Needle-wound coils must not touch the iron of a motor's stator. This part insulates the front end and the front half of the slots. Datum: the stack's front face, with z forward.

- Stack: 28 mm long, bore 19. Six slots lie between radii 10.5 and 17.8, with corners of R0.6 and mouths 2.4 wide; the teeth between them are 3.2 wide. Another insulator fills the rear half.
- Coils: 48 turns of 0.475 mm wire on each tooth, standing up to 3.4 mm above whatever covers the iron. They must not slip inward or outward. The needle passes through the mouths.
- An 18 mm magnet turns inside and reaches z = 1.
- Stops in the can reach in to radius 18.9 just ahead of the stack. The can's end lies at z = 9.3.
- Windings of class 155; 50,000 a year.

Every tenth of a millimetre of liner is taken from the copper, so the walls are kept thin: 0.95 mm in glass-filled nylon, which also stands the heat. One moulding joins six liners and an end plate, and is pushed in from the front.

The liners reach 13.7 mm down, just short of half the stack, so the two insulators can't meet before they seat. They have 0.05 mm of play in the slots. Inside and outside taper alike by 0.6°, which keeps the wall even. The price is a steep shut-off in the mould along the slot mouths.

The end plate is 1 mm thick and 37.4 mm across, inside the can's stops, with a 19.4 mm bore that clears the magnet.

A fence at radius 17 to 18 keeps the coils from the can, and six horns, 6 mm wide, keep them from the rotor. Both stand 3.5 mm above the plate, just over the end turns.

CAD program (CadQuery, mm):

```python
"""Front insulator. Lies on the stack at z = 0: liners down the slots, an end plate, and a fence and horns that keep the coils."""

import cadquery as cq

ROOM = 0.3  # from a liner's end to the middle of the stack, so that the end plate seats
TEETH, LAMINATIONS, LAMINATION_T = 6, 56, 0.5
STACK_L = LAMINATIONS * LAMINATION_T  # the die stacks to this height within 0.25
SHOE_R = 10.5
YOKE_R = 17.8
TOOTH_W = 3.2
MOUTH_W = 2.4
SLOT_CORNER = 0.6
LINER_L, LINER_PLAY, LINER_WALL, DRAFT = STACK_L / 2 - ROOM, 0.05, 0.95, 0.6
END_PLATE_D, END_PLATE_BORE, END_PLATE_T = 37.4, 19.4, 1
FENCE_R, FENCE_T, FENCE_H, HORN_R, HORN_W = 17, 1, 3.5, 9.9, 6
POST_R = 17.3
POST_D = 2.7


def slots(inset=0, corner=SLOT_CORNER):
    """The six winding slots without their mouths, smaller all round by inset. A tooth lies on +x."""
    sketch = (
        cq.Sketch()
        .circle(YOKE_R - inset)
        .circle(SHOE_R + inset, mode="s")
        .parray(YOKE_R, 0, 360, TEETH)
        .rect(YOKE_R, TOOTH_W + 2 * inset, mode="s")
        .reset()
    )
    if corner:
        sketch = sketch.vertices().fillet(corner).reset()
    return sketch


def mouths(length, taper=0):
    return (
        cq.Workplane("XY")
        .polarArray(SHOE_R, 180 / TEETH, 360, TEETH)
        .rect(2 * MOUTH_W, MOUTH_W)
        .extrude(length, taper=taper)
    )


def winding_rooms():
    """The hollows of the six liners, from the end plate's top down. Each has a rib at its back; on the rear insulator, which has the same liners, the ribs carry posts."""
    sketch = (
        slots(LINER_PLAY + LINER_WALL, 0)
        .parray(POST_R, 180 / TEETH, 360, TEETH)
        .circle(POST_D / 2, mode="s")
        .reset()
    )
    return (
        cq.Workplane("XY", origin=(0, 0, END_PLATE_T))
        .placeSketch(sketch)
        .extrude(-(END_PLATE_T + LINER_L), taper=DRAFT)
    )


end_plate = (
    cq.Workplane("XY")
    .circle(END_PLATE_D / 2)
    .circle(END_PLATE_BORE / 2)
    .extrude(END_PLATE_T)
    .cut(mouths(END_PLATE_T))
)

plate_top = cq.Workplane("XY", origin=(0, 0, END_PLATE_T))
fence = (
    plate_top.circle(FENCE_R + FENCE_T)
    .extrude(FENCE_H, taper=DRAFT)
    .cut(plate_top.circle(FENCE_R).extrude(FENCE_H, combine=False, taper=-DRAFT))
)
horns = (
    cq.Workplane("XY", origin=(0, 0, END_PLATE_T))
    .polarArray(HORN_R + FENCE_T / 2, 0, 360, TEETH)
    .rect(FENCE_T, HORN_W)
    .extrude(FENCE_H, taper=DRAFT)
)

liners = (
    cq.Workplane("XY")
    .placeSketch(slots(LINER_PLAY))
    .extrude(-LINER_L, taper=DRAFT)
    .cut(mouths(-LINER_L, -DRAFT))
)

result = end_plate.union(fence).union(horns).union(liners).cut(winding_rooms())
```
